Two channel rails carry the checkweigher's outer conveyors and stick out about 300 mm beyond their support at both ends. I want them tied together at their tips so that they stay parallel and don't roll inward.

Datum: the rails' underside, midway between them. The webs' inner faces are 96.96 mm to either side. Each web is 3.04 mm thick and has 6.6 mm holes at heights of 17 and 52 mm, one pair at each tip; an M6 × 12 button-head screw comes through each from outside. Both rows of holes run on along the webs at a pitch of 25 mm. At the infeed end, two M6 screws of the conveyor hang through the top flanges, 2.5 mm inboard of the tip's holes and up to 5 mm either way from there. At the conveyor's lowest setting they end 58 mm above the datum.

A conveyor with its pack puts up to 150 N on the two rails' top flanges at each end, 14.5 mm inboard of the middle of each web. The area is open and hosed daily, so dirt must not collect. Each tip gets two pieces, one at each height, between holes that face each other, which makes 1200 a year.

Each rail takes 75 N. It is 78 mm high with flanges of 28 mm, so it twists about its shear centre, 9 mm outside the middle of the web and 23.5 mm from the load: a twist of 1760 N·mm. Two ties 35 mm apart resist all of it with a pair of forces of 50 N, one pushing and one pulling. That is little, so squareness matters more than strength.

I use 12.7 mm round bar in 304. Water runs off it, and it needs no coating. Round an M6 thread it leaves 3.3 mm of wall, and its end seats on a ring about 2.5 mm wide round the rail's hole. An 8 mm bar would leave 1 mm of wall and hardly any seat.

The length is 193.92 mm, exactly the distance between the webs. The bar is sawn, then both ends are faced square on the lathe, chamfered 0.5 mm and tapped 12 mm deep. The screws use 9 mm of that.

In the tip's holes, the upper tie at the infeed end reaches 58.35 mm above the datum, and the conveyor's screws strike it 0.35 mm short of their lowest setting. So I put that one tie one hole, 25 mm, further inboard, where it passes the screws by 8 mm. It is the same piece, and still lies 35 mm higher than the lower tie, so the forces stay at 50 N. The model below shows a single tie, and its first lines note this place.

The model, in build123d:

```python
"""Tie rod. It lies along z, from one web's inner face at z = 0 to the other's; the brief's datum is midway along it, 17 or 52 mm below its axis.
At the infeed end, the upper tie goes one hole inboard of the tip's, clear of the conveyor's screws."""

from itertools import pairwise
from build123d import *

Z = Vector(0, 0, 1)
SHEET = 3.04
PITCH = {3: 0.5, 4: 0.7, 5: 0.8, 6: 1, 8: 1.25, 10: 1.5, 16: 2}
DRILL_POINT, TAP_RUN = 0.3, 3  # a drill's cone in diameters; the hole beyond a thread in pitches
END_THREAD = 12
RAIL_X = 100
ROD_D = 12.7


def at(point, way, x_dir=None):
    """The place at a point whose z axis runs along way."""
    return Plane(origin=point, x_dir=x_dir, z_dir=way).location


def outline(plane, corners):
    """A closed sketch through corners (u, v) or (u, v, radius)."""
    points = [corner[:2] for corner in corners]
    if sum(a[0] * b[1] - a[1] * b[0] for a, b in pairwise(points + points[:1])) < 0:
        points.reverse()
    with BuildSketch(plane) as sketch:
        Polygon(*points, align=None)
        for u, v, *radius in corners:
            if radius:
                fillet(sketch.vertices().sort_by_distance((u, v, 0))[0], radius[0])
    return sketch.sketch


def turned(profile, mode=Mode.ADD):
    """Revolves a profile of (radius, z) about z."""
    revolve(outline(Plane.XZ, profile), Axis.Z, mode=mode)


def rod_profile(length, diameter=ROD_D):
    """The profile of a bar with both ends chamfered."""
    r = diameter / 2
    return [(r - 0.5, 0), (r, 0.5), (r, length - 0.5), (r - 0.5, length), (0, length)]


def drill(points, face_way, diameter, depth):
    """Holes into the face that looks along face_way."""
    with Locations(*(at(point, face_way) for point in points)):
        Cylinder(diameter / 2, depth, align=(Align.CENTER, Align.CENTER, Align.MAX), mode=Mode.SUBTRACT)


def blind(points, face_way, diameter, depth):
    """Holes that end in the drill's point."""
    drill(points, face_way, diameter, depth)
    with Locations(*(at(Vector(point) - face_way * depth, -face_way) for point in points)):
        Cone(diameter / 2, 0, DRILL_POINT * diameter, align=(Align.CENTER, Align.CENTER, Align.MIN), mode=Mode.SUBTRACT)


def core(size):
    """The tap drill of a coarse thread."""
    return round(size - PITCH[size], 1)


def tap(points, face_way, size, depth):
    """Blind tapped holes, drilled deeper than the thread."""
    drill(points, face_way, size, depth)
    blind(points, face_way, core(size), depth + TAP_RUN * PITCH[size])


length = 2 * (RAIL_X - SHEET)
with BuildPart() as rod:
    turned([(0, 0), *rod_profile(length)])
    tap([(0, 0, 0)], -Z, 6, END_THREAD)
    tap([(0, 0, length)], Z, 6, END_THREAD)

result = rod.part
```
